When a yo-yo is unscrewed, its M4 nut or bolt head must not fall out of the back of its socket, so a cover closes the cup, hides the fastener, and can still be pushed out from behind by hand to change it. Measured outward from the ledge it stands on (30.7 to 33.2 mm diameter), the seat is 33.2 mm across, with a groove 0.25 mm deep whose 45° holding flank starts at 1.2 mm; the cup then opens to 33.5 mm, and the rim ring's face at 10.7 mm must stay proud of the cover. The socket, 7.05 mm across flats, opens at 3.5 mm; in it the nut ends at 2.18 mm, the head at 1.78 mm and the 4 mm bolt tip at 4.02 mm. Drops of 1 m give about 1,000 g, and 40,000 covers are needed a year.

It has to hold in play and yet let go when pushed, which suits snap fingers moulded in one piece with the cover, in polycarbonate.

Three fingers about 4 mm wide and 1.2 mm thick are cut free in the skirt. Their barbs, 33.6 mm across, bend by 0.2 mm in the seat. Over 3.6 mm of length the strain is 1.5 × 1.2 × 0.2 / 3.6² = 2.8%, acceptable for brief bending. The 45° flanks let the cover cam out. At 2 g, a drop pulls with about 20 N; I estimate 45 to 65 N to release it, to be tested. A dead flat landing stops in less than 1 mm and may still unseat it.

A central collar, 6.6 mm outside, reaches into the socket and stops 0.2 mm behind the nut and 0.6 mm behind the head. Its 4.6 mm bore clears the bolt tip.

The face is 6.7 mm above the ledge, 4 mm below the ring's. The gate sits on one of three ribs inside the skirt, spaced evenly for balance, where its stub touches nothing.

The model, in FreeCAD:

```python
"""Cap. A raised disc on a skirt, which stands on z = 0."""

import FreeCAD as App
import Part
from FreeCAD import Vector
from math import radians, tan

BEARING_W = 4.76
NUT_H = 3.2
STEP_H = 0.5
FLANGE_T = 2.1
CAP_Z = 15.2
WALL = 2.5
DRAFT = 1
CAP_SEAT_D = 33.2
LEDGE_Z = 8.5
RECESS_Z = BEARING_W / 2 + STEP_H
POCKET_Z = RECESS_Z + FLANGE_T
SOCKET_Z = POCKET_Z + WALL
CAP_PLAY = 0.1
CAP_D, CAP_EDGE_R = 30, 0.3
CAP_WALL, CAP_GROOVE = 1.2, 1  # wall, and depth of the groove round the face
CAP_H, SKIRT_D = CAP_Z - LEDGE_Z, CAP_SEAT_D - CAP_PLAY
FINGERS, FINGER_ARC, FINGER_L, SLOT_W = 3, 18, CAP_H - CAP_GROOVE - CAP_WALL, 1.2  # snap fingers in the skirt
BARB_D, BARB_Z, BARB_ANGLE, SKIRT_LEAD = CAP_SEAT_D + 0.4, 0.8, 45, 0.2
CATCH_Z, BARB_NIP = 1.2, 0.05  # the groove's flank above the ledge, and how far the barbs are sprung against it
NOTCH_R = 0.4  # roots of the fingers' slots
GATE_R, GATE_RIB_W = 14.2, 1.2  # a rib inside the skirt carries the gate clear of the ledge; there are three, for balance
COLLAR_D, COLLAR_BORE, STOP_Z = 6.6, 4.6, SOCKET_Z + NUT_H + 0.2  # stands behind nut or bolt head

ORIGIN, AXIS = Vector(0, 0, 0), Vector(0, 0, 1)


def slope(angle):
    return tan(radians(angle))


def turned(points, angle):
    """A section of (radius, z) points, revolved about the z axis."""
    outline = [Vector(r, 0, z) for r, z in points]
    return Part.Face(Part.makePolygon(outline + outline[:1])).revolve(ORIGIN, AXIS, angle)


def bar(length, bottom, top, height):
    """A bar along x, centred on the z axis, with drafted sides."""
    x = -length / 2
    outline = [
        Vector(x, -bottom / 2, 0),
        Vector(x, bottom / 2, 0),
        Vector(x, top / 2, height),
        Vector(x, -top / 2, height),
    ]
    return Part.Face(Part.makePolygon(outline + outline[:1])).extrude(Vector(length, 0, 0))


def notch(width, height):
    """A drafted cut through the cap's skirt, with round roots."""
    body = bar(2 * CAP_WALL, width, width - 2 * height * slope(DRAFT), height)
    roots = [
        e for e in body.Edges
        if all(v.Z > height / 2 for v in e.Vertexes)
        and abs(e.Vertexes[0].Y - e.Vertexes[1].Y) < 1e-6
    ]
    return body.makeFillet(NOTCH_R, roots)


skirt, step_z, taper = SKIRT_D / 2, CAP_H - CAP_GROOVE, CAP_H * slope(DRAFT)
edge, toe, inner = (CAP_D / 2, CAP_H), (skirt - SKIRT_LEAD, 0), skirt - CAP_WALL
groove = [(skirt - (step_z - BARB_Z) * slope(DRAFT), step_z), (CAP_D / 2 + taper, step_z)]
under_z, stop_z = CAP_H - CAP_WALL, STOP_Z - LEDGE_Z
under = [(CAP_D / 2 - CAP_WALL, under_z), (CAP_D / 2 - CAP_WALL + taper, FINGER_L), (inner - taper, FINGER_L)]
spread = (under_z - stop_z) * slope(DRAFT)
collar = [(COLLAR_BORE / 2 - spread, under_z), (COLLAR_BORE / 2, stop_z), (COLLAR_D / 2, stop_z), (COLLAR_D / 2 + spread, under_z)]
flank_z = CATCH_Z + BARB_NIP - (BARB_D - CAP_SEAT_D) / 2 / slope(BARB_ANGLE)

cap = turned([(0, CAP_H), (0, under_z), *collar, *under, (inner, 0), toe, (skirt, BARB_Z), *groove, edge], 360)
corners = [Vector(r, 0, z) for r, z in (edge, *groove, *under, collar[0], collar[-1])]
rims = [
    e for e in cap.Edges
    if len(e.Vertexes) == 1 and any(e.Vertexes[0].Point.isEqual(corner, 1e-5) for corner in corners)
]
cap = cap.makeFillet(CAP_EDGE_R, rims)

# Snap fingers: a barb between two slots
root = (toe[0], flank_z + (BARB_D / 2 - toe[0]) / slope(BARB_ANGLE))
barb = turned([toe, (BARB_D / 2, BARB_Z), (BARB_D / 2, flank_z), root], FINGER_ARC)
slot = notch(SLOT_W, FINGER_L).translated(Vector(skirt - CAP_WALL / 2, 0, 0))
for n in range(FINGERS):
    middle = 360 / FINGERS * n
    cap = cap.fuse(barb.rotated(ORIGIN, AXIS, middle - FINGER_ARC / 2))
    for side in -1, 1:
        cap = cap.cut(slot.rotated(ORIGIN, AXIS, middle + side * FINGER_ARC / 2))

# Gate ribs, midway between the fingers
rib_r = GATE_RIB_W / 2
rib_top_r = rib_r + under_z * slope(DRAFT / 2)
rib_end = Part.makeCone(rib_r, rib_top_r, under_z, ORIGIN, AXIS, 180)
rib = bar(GATE_RIB_W, 2 * rib_r, 2 * rib_top_r, under_z).multiFuse([
    rib_end.rotated(ORIGIN, AXIS, 90).translated(Vector(-GATE_RIB_W / 2, 0, 0)),
    rib_end.rotated(ORIGIN, AXIS, -90).translated(Vector(GATE_RIB_W / 2, 0, 0)),
]).removeSplitter()
rib = rib.translated(Vector(GATE_R + GATE_RIB_W / 2, 0, 0))
ribs = [rib.rotated(ORIGIN, AXIS, 180 + 360 / FINGERS * n) for n in range(FINGERS)]

result = cap.multiFuse(ribs).removeSplitter()
Part.show(result)
```
